A servo turns a push rod through this round horn. Heights are from the end of the servo's shaft.

- Shaft: 25-tooth steel spline, 5.9 mm over the teeth and 5.3 mm at the root, 3.5 mm long with a 0.7 mm lead-in at its tip. An M2.5 screw with a head 4.5 mm across goes into its end.
- The servo's housing, 14.5 mm across, ends at -3.1 mm.
- Linkage ball on a 2.0 mm shank, 7 to 9 mm from the axis, with a 4 mm nut below; its centre is 5 mm up. It must sit without play.
- Users want spare holes for other linkages, 1.5 mm across.
- Torque 0.43 N m at most, reversing quickly, so 53 N at the ball.
- Oil and vibration; 20,000 a year.

Fast reversals want a light horn, and the spline and holes come free in a mould, so I choose glass-filled nylon. The socket grips 2.7 mm of the spline and is 0.02 mm tight. On the 1.5 mm between the lead-ins, the teeth see about 14 MPa at 0.43 N m. The hub ends 0.4 mm above the housing.

The disc is 20.8 mm across and 2 mm thick. The ball's hole is at 8.1 mm, which leaves 1.3 mm to the rim. It is 2.0 mm wide, so that the shank bears in it without play. Eleven more holes of 1.5 mm, at 7.4 and 8.1 mm, are spare.

The screw's head sits inside a ribbed ring, 1 mm below the disc's face, and clamps a 0.9 mm web against the shaft's end. The mould parts at the disc's underside and is gated by the ball's hole, so that no weld line runs from there to the rim.

CAD program (CadQuery, mm):

```python
"""Horn. z = 0 is the upper face of the disc."""

import math
import cadquery as cq

DRAFT = 1
BLEND = 0.5
EDGE = 0.15
SPLINE_TEETH, SPLINE_D, SPLINE_ROOT_D, SPLINE_Z, SPLINE_H = 25, 5.9, 5.3, 39.1, 3.5  # Futaba 25-tooth spline
HORN_D = 20.8
HORN_T = 2
HORN_TOP = 44.5
HORN_HOLE_D, HORN_INNER_R, HORN_OUTER_R, HORN_HOLE_ANGLE = 1.5, 7.4, 8.1, 25
RING_D, RING_BORE_D, RING_H, HORN_SEAT_DEPTH = 7.2, 5.7, 0.8, 1
HORN_RIBS, HORN_RIB_R, HORN_RIB_W = 8, 4.7, 0.4
HUB_D, HUB_H, HORN_SCREW_HOLE_D, SPLINE_PRESS = 8.4, 2.6, 2.7, 0.02  # the horn is a push fit on the spline
STUD_D = 2
BALL_ANGLE = 90 + HORN_HOLE_ANGLE


def polar(radius, angle):
    return radius * math.cos(math.radians(angle)), radius * math.sin(math.radians(angle))


def under(z):
    """A workplane that looks down."""
    return cq.Workplane(cq.Plane(origin=(0, 0, z), xDir=(1, 0, 0), normal=(0, 0, -1)))


def spline(under_size=0.0):
    """The 25 serrations of the output."""
    step = 360 / SPLINE_TEETH
    corners = ((SPLINE_ROOT_D, -0.4), (SPLINE_D, -0.1), (SPLINE_D, 0.1), (SPLINE_ROOT_D, 0.4))
    return [polar((d - under_size) / 2, (k + part) * step) for k in range(SPLINE_TEETH) for d, part in corners]


hub_end, socket_top = -HORN_T - HUB_H, SPLINE_Z + SPLINE_H - HORN_TOP
horn = (
    cq.Workplane("XY", origin=(0, 0, -HORN_T))
    .circle(HORN_D / 2)
    .extrude(HORN_T, taper=DRAFT)
    .edges(">Z")
    .fillet(0.2)
)
horn = horn.union(under(-HORN_T).circle(HUB_D / 2).extrude(HUB_H, taper=2 * DRAFT))
hub_root = cq.selectors.BoxSelector(
    (-HUB_D / 2 - 0.1, -HUB_D / 2 - 0.1, -HORN_T - 0.1),
    (HUB_D / 2 + 0.1, HUB_D / 2 + 0.1, -HORN_T + 0.1),
    boundingbox=True,
)
horn = horn.edges(hub_root).fillet(BLEND)

# Ribbed ring round the screw's head
horn = horn.union(cq.Workplane("XY").circle(RING_D / 2).extrude(RING_H, taper=10))
rib = (
    cq.Workplane("XZ")
    .polyline([(RING_BORE_D / 2, 0), (HORN_RIB_R, 0), (RING_D / 2 - 0.3, RING_H), (RING_BORE_D / 2, RING_H)])
    .close()
    .extrude(HORN_RIB_W / 2, both=True)
)
for k in range(HORN_RIBS):
    horn = horn.union(rib.rotate((0, 0, 0), (0, 0, 1), k * 360 / HORN_RIBS))
horn = horn.cut(under(RING_H).circle(RING_BORE_D / 2 + 0.05).extrude(RING_H + HORN_SEAT_DEPTH, taper=2 * DRAFT))

# Four groups of three linkage holes; the ball's takes its shank without play
for radius, start in ((HORN_INNER_R, 0), (HORN_OUTER_R, -HORN_HOLE_ANGLE), (HORN_OUTER_R, HORN_HOLE_ANGLE)):
    horn = horn.cut(cq.Workplane("XY").polarArray(radius, start, 360, 4).circle(HORN_HOLE_D / 2).extrude(-HORN_T))
ball_x, ball_y = polar(HORN_OUTER_R, BALL_ANGLE)
horn = horn.cut(cq.Workplane("XY").center(ball_x, ball_y).circle(STUD_D / 2).extrude(-HORN_T))
horn = horn.cut(cq.Workplane("XY").circle(HORN_SCREW_HOLE_D / 2).extrude(-HORN_T))
horn = horn.cut(
    cq.Workplane(obj=cq.Solid.makeCone(STUD_D / 2, STUD_D / 2 + EDGE, EDGE, pnt=cq.Vector(ball_x, ball_y, -EDGE)))
)

# Splined socket
horn = horn.cut(
    cq.Workplane("XY", origin=(0, 0, hub_end))
    .polyline(spline(SPLINE_PRESS))
    .close()
    .extrude(socket_top - hub_end)
)
horn = horn.cut(
    cq.Workplane(
        obj=cq.Solid.makeCone(SPLINE_D / 2 + 0.1, SPLINE_ROOT_D / 2 - 0.1, 0.5, pnt=cq.Vector(0, 0, hub_end))
    )
)

result = horn
```
